Two gears in a robot's wrist only mesh properly at the mounting distance etched on each one. Something must fill the gap between gear and bearing, chosen at assembly.

- On one side: the inner ring of a roller bearing, with eight 5.5 mm holes on a 65 mm circle.
- On the other: the gear's flat back, 55 mm inside and 78 mm outside, with eight M5 screws on the same circle.
- A 55 mm spigot passes through the middle.
- The nominal gap is 0.5 mm; single gears need anything from 0.2 to 0.8 mm.
- The screws clamp with about 9 kN each, and up to 120 N m passes through the joint by friction.
- Two per robot, 800 a year, spread over all thicknesses.

A narrow ring inside the screw circle would be simpler, but the screws would then pull the gear's back over its edge. I fill the whole face instead: 78 mm outside, 55.3 mm inside to slip over the spigot, with eight 5.5 mm holes on the 65 mm circle. The clamping force of 72 kN spreads over about 2,190 mm², or 33 MPa. Friction carries 72 kN × 0.15 × 0.0325 m = 350 N m, almost three times the load.

The thickness must come from the sheet itself, so I use rolled DC01 shim steel, 0.5 mm as the nominal size and other gauges for the rest. Laser cutting suits this, as one outline serves every gauge. A punch and die would need a clearance for each thickness, and 800 pieces a year don't pay for that.

The part in OpenSCAD (millimetres):

```openscad
// Ring shim.

$fn = 180;

CLEARANCE = 5.5;  // M5
SHIM = 0.5;  // nominal thickness; each ring's is chosen from 0.2 to 0.8 for the mounting distance that is etched on its gear

WRIST_BEARING = [55, 120, 15];
WRIST_CIRCLES = [65, 85, 105];
RING_SHIM = [WRIST_BEARING[0] + 0.3, 78];
FLANGE_SCREWS = 8;

linear_extrude(SHIM)
    difference() {
        circle(d = RING_SHIM[1]);
        circle(d = RING_SHIM[0]);
        for (k = [0 : FLANGE_SCREWS - 1])
            rotate(k * 360 / FLANGE_SCREWS)
                translate([WRIST_CIRCLES[0] / 2, 0])
                    circle(d = CLEARANCE);
    }
```
